Five joints in the linkage of an outdoor circuit breaker are alike: a link swings between two cheeks, on a pin that can be taken out for service.

- The link is 10 mm thick. The cheeks are 5 mm thick, with their outer faces 21 mm apart. The eyes are reamed to 10 mm, except that one link has a slot 10.2 mm wide.
- The pin may turn in the link and in the cheeks. It must not work its way out to either side.
- The hardest-loaded joint carries 1.8 kN across the pin, with a blow at each closing and opening.
- The joint is greased at assembly and then left for 10,000 operations, at −40 to 40 °C.
- It is fitted from one side, and the other side stays within reach.

With five in each breaker and 1,200 breakers a year, 6,000 pins are needed.

A pin that is free in all its eyes wears evenly, but needs a stop at both ends. One end gets a head, 14 mm across and 2.5 mm thick. The other gets a groove for an E-clip, which comes off without harm to the pin.

The shank is 9.94 mm, for 0.06 mm of running play in the eyes. Under 1.8 kN it bends between the cheeks with 0.9 kN × 5.5 mm = 5 N m, or about 51 N/mm². Strength is therefore no problem, but wear is: the pin rubs in every eye for years on its first grease. I turn it from 42CrMo4, harden it to about 48 HRC and grind the shank.

A relief 1.2 mm wide under the head lets the grinding wheel run out, so that the cheek can sit flat against the head. The clip's groove, 8 mm in diameter, begins 0.2 mm outside the far cheek. The thinnest section thus carries none of the joint's load, and the cheeks aren't squeezed.

The model, in OpenSCAD:

```openscad
// Short pin.

$fn = 96;

// relief at a ground shoulder
RUN_OUT_W = 1.2;
RUN_OUT_DEPTH = 0.6;
RUN_OUT_R = 0.5;
RUN = 0.06;
SIDE_PLAY = 0.5;
END_PLAY = 0.2;
LEAD_IN = 0.5;
PIN_D = 10;
PIN_HEAD = [14, 2.5];  // diameter, height
CLIP_BORE = 8;
CLIP_T = 1;
PIN_TIP = 2.5;
LINK_T = 10;
CHEEK_T = 5;
CHEEK_Y = LINK_T / 2 + SIDE_PLAY;
SHORT_GRIP = 2 * (CHEEK_Y + CHEEK_T);

// Points of an arc about c, from angle a to angle b.
function arc(c, r, a, b) =
    let (n = ceil($fn * abs(b - a) / 360))
    [for (i = [0 : n]) let (t = a + (b - a) * i / n) c + r * [cos(t), sin(t)]];

// A headed pin that carries its load from z = 0 up to z = grip.
// Both ends are chamfered.
module pin(grip, play) {
    head_r = PIN_HEAD[0] / 2;
    r = (PIN_D - play) / 2;
    relief_r = PIN_D / 2 - RUN_OUT_DEPTH;
    groove = grip + END_PLAY;
    groove_end = groove + CLIP_T + 0.05;
    tip = groove + PIN_TIP;

    rotate_extrude()
        polygon(concat(
            // head
            [[0, -PIN_HEAD[1]],
             [head_r - LEAD_IN, -PIN_HEAD[1]],
             [head_r, -PIN_HEAD[1] + LEAD_IN],
             [head_r, 0]],
            // relief of the ground diameter next to its shoulder
            arc([relief_r + RUN_OUT_R, RUN_OUT_R], RUN_OUT_R, 270, 180),
            arc([relief_r + RUN_OUT_R, RUN_OUT_W - RUN_OUT_R], RUN_OUT_R, 180, 90),
            // shaft
            [[r, RUN_OUT_W],
             [r, groove],
             // the groove of an E-clip DIN 6799 8, and the tip
             [CLIP_BORE / 2, groove],
             [CLIP_BORE / 2, groove_end],
             [r, groove_end],
             [r, tip - LEAD_IN],
             [r - LEAD_IN, tip],
             [0, tip]]
        ));
}

pin(grip = SHORT_GRIP, play = RUN);
```
